- The curved wall of a fixed tub that closes the underside of an outdoor drone dock. A half-cylinder roof swings round it.
- Datum: the roof's axis, midway between its ends.
- Inside: a fixed gutter flange reaches 357.6 mm radius. Two aluminium end plates, 1.5 mm thick, have their outer faces at ±362 mm.
- Outside: the roof's lining turns at 366 mm radius.
- Top edges: 3 mm above the axis, where rubber safety edges are stuck on.
- Hand crank: enters from one side to a socket 99.5 mm below the axis and 297.5 mm from the middle, through a 14 mm grommet hole.
- Load: an air duct, cooler and two fans, a few kilograms.
- Too large for our tumbler; hands reach its edges.
- 1,200 a year.

Only 8.4 mm of radius lies between the gutter and the roof, so the wall has to be thin and true. I put its outer face at 361 mm: 5 mm to the moving lining, and about 2 mm inside to the gutter, where nothing moves.

Sheet 5052 of 1.5 mm rolls without cracking and welds to the aluminium end plates, which hold the curve and carry the load. The skin is 724 mm long, flush with the plates. It wraps slightly more than half a circle, so that both edges end 3 mm above the axis.

The blank is about 724 x 1,138 mm. As it can't be tumbled, its edges are broken by 0.3 mm with a brush while it is still flat and easy to reach. The crank's 14 mm hole is cut in the same laser run, 16° below the axis. Powder coating follows welding, so the seams are covered too.

The model, in OpenSCAD:

```openscad
// Tub skin.

$fn = 96;

EDGE_BREAK = 0.3;  // on the cut edges of pieces that are too large to tumble
MODULE = 1.5;
GEAR_TEETH = 72;
PINION_TEETH = 18;
PINION_Y = -MODULE * (GEAR_TEETH + PINION_TEETH) / 2;
GEARMOTOR_TAIL = [161, -32, -31];  // end of the motor, with a hexagon socket for winding the shell by hand
TUB_R = 361;
TUB_L = 724;
TUB_T = 1.5;
SKIN_TOP = 3;
CRANK_HOLE = 14;
DECK = 680;
RIM_T = 1.5;
WALL_T = 10;
WALL_OUT = DECK / 2 - RIM_T;
WALL_IN = WALL_OUT - WALL_T;

CRANK_AT = [-WALL_IN - GEARMOTOR_TAIL[2], asin(-(PINION_Y + GEARMOTOR_TAIL[1]) / TUB_R)];  // in line with the motor
SKIN_HOLES = [[CRANK_AT[0], CRANK_AT[1], CRANK_HOLE]];

angle = asin(SKIN_TOP / (TUB_R - TUB_T));
break_angle = asin(EDGE_BREAK / TUB_R);
eps = 0.01;

// A place on the trough's -Y side, `below` its axis: Z outward, square to the skin
module on_skin(radius, x, below) {
    rotate([90, 0, 90])
        rotate(180 + below)
            translate([radius, 0, x])
                rotate([0, 90, 0])
                    children();
}

// Cross-section of the sheet, with its corners broken
module section() {
    translate([TUB_R - TUB_T / 2, 0])
        hull() {
            square([TUB_T, TUB_L - 2 * EDGE_BREAK], center = true);
            square([TUB_T - 2 * EDGE_BREAK, TUB_L], center = true);
        }
}

// Thin upright slice, from the XZ plane towards +Y
module slice() {
    rotate([90, 0, 0])
        translate([0, 0, -eps])
            linear_extrude(eps)
                children();
}

// Long edge of the sheet, broken all round
module long_edge() {
    hull() {
        slice()
            translate([TUB_R - TUB_T / 2, 0])
                square([TUB_T - 2 * EDGE_BREAK, TUB_L - 2 * EDGE_BREAK], center = true);
        rotate(break_angle)
            slice() section();
    }
}

module trough() {
    rotate([90, 0, 90]) {
        rotate(180 - angle + break_angle)
            rotate_extrude(angle = 180 + 2 * (angle - break_angle), $fn = 720)
                section();
        for (side = [0, 1])
            mirror([side, 0, 0])
                rotate(180 - angle)
                    long_edge();
    }
}

difference() {
    trough();
    for (hole = SKIN_HOLES)
        on_skin(TUB_R, hole[0], hole[1])
            cylinder(d = hole[2], h = 4 * TUB_T, center = true);
}
```
